We need a shelf inside a wall telephone cabinet, 2,000 a year, indoors. It carries the hand generator and divides it from the battery space below.

Measure x from mid-width and y outward from the wall.
- Side panels: inner faces at x = ±97. They can be housed up to 6 mm deep, from y = 25 (backboard face) to y = 143, where the housing ends in 3.5 mm corner radii.
- Door: its back face must stop against the shelf at y = 148.
- Generator, on top: M4 threads facing down at x = 7.5 and 32.5, y = 101 and 135. The screws are live and must not stand below the shelf. An insulating cover takes two 2 mm wood screws at x = -5 and 45, y = 118.
- Induction coil, on top: 3 mm screws from below at x = -58 and 18, y = 55.
- Door straps, underneath: 3 mm wood screws at x = ±85, y = 118.
- Battery wires pass at x = 40, y = 40.

Load: 2.5 kg generator, plus 15 N at the crank handle, 130 mm to the side.

The shelf is hidden and has to stay flat between glued sides, so I use 12 mm plywood, routed from below in one setting.

It is 205.6 mm wide, which leaves 0.2 mm at the bottom of each housing. The tongues stop at y = 136, short of the housings' rounded ends. Ahead of that the shelf narrows to 186 mm and runs on to y = 148, where its front edge stops the door.

Each generator screw has a 9.5 mm counterbore from below that leaves a 4.5 mm seat. A washer, a lock washer and an M4 head take about 4.4 mm of the 7.5 mm depth, so the live head stays inside the board. The crank load pulls at most 15 × 130 / 25 = 78 N on a pair of screws. Under a 9 mm washer that is below 1 MPa on the wood.

Cover and strap screws get blind pilots. Coil screws and wires get clear holes of 3.4 and 10 mm.

The part in CadQuery (millimetres):

```python
"""Shelf. The wall is at y = 0 and outward is negative y, so the brief's y = 148 is -148 here. The underside is at z = 0."""

import cadquery as cq

HALF = 112
SIDE_T = 15
BACK_T = 25
HOUSING = 6
INNER = HALF - SIDE_T
SHELF_T, SHELF_SEAT = 12, 4.5
DOOR_Y = 148
STAY_X = 85
STAY_Y = 118
GEN_X, CRANK_Y = 20, 118
MAGNET_PITCH = 25
GUARD_L = 62
COIL_Y, COIL_L, COIL_CHEEK = 55, 64, 12  # induction coil
CELL_X = 40
BOTH = (1, -1)
STAY_SCREWS = [(s * STAY_X, -STAY_Y) for s in BOTH]
GUARD_SCREWS = [(GEN_X + s * (GUARD_L / 2 - 6), -CRANK_Y) for s in BOTH]
GEN_SCREWS = [(GEN_X + s * MAGNET_PITCH / 2, -CRANK_Y + pole * 17) for pole in BOTH for s in BOTH]
COIL_SCREWS = [(-GEN_X + s * (COIL_L + COIL_CHEEK) / 2, -COIL_Y) for s in BOTH]

tongue, notch = INNER + HOUSING - 0.2, DOOR_Y - 12
shelf = (
    cq.Workplane("XY")
    .moveTo(0, -DOOR_Y)
    .lineTo(INNER - 4, -DOOR_Y)
    .lineTo(INNER - 4, -notch - 3.5)
    .tangentArcPoint((INNER - 4 + 3.5, -notch), relative=False)
    .lineTo(tongue, -notch)
    .lineTo(tongue, -BACK_T)
    .lineTo(0, -BACK_T)
    .mirrorY()
    .extrude(SHELF_T)
)

# All holes are drilled up from the underside.
shelf = (
    shelf
    .pushPoints(GEN_SCREWS).circle(4.5 / 2).cutBlind(SHELF_T)
    .pushPoints(GEN_SCREWS).circle(9.5 / 2).cutBlind(SHELF_T - SHELF_SEAT)
    .pushPoints(GUARD_SCREWS).circle(1.4 / 2).cutBlind(9.5)
    .pushPoints(STAY_SCREWS).circle(2.1 / 2).cutBlind(10.5)
    .pushPoints(COIL_SCREWS).circle(3.4 / 2).cutBlind(SHELF_T)
    .pushPoints([(CELL_X, -40)]).circle(10 / 2).cutBlind(SHELF_T)
)

result = shelf
```
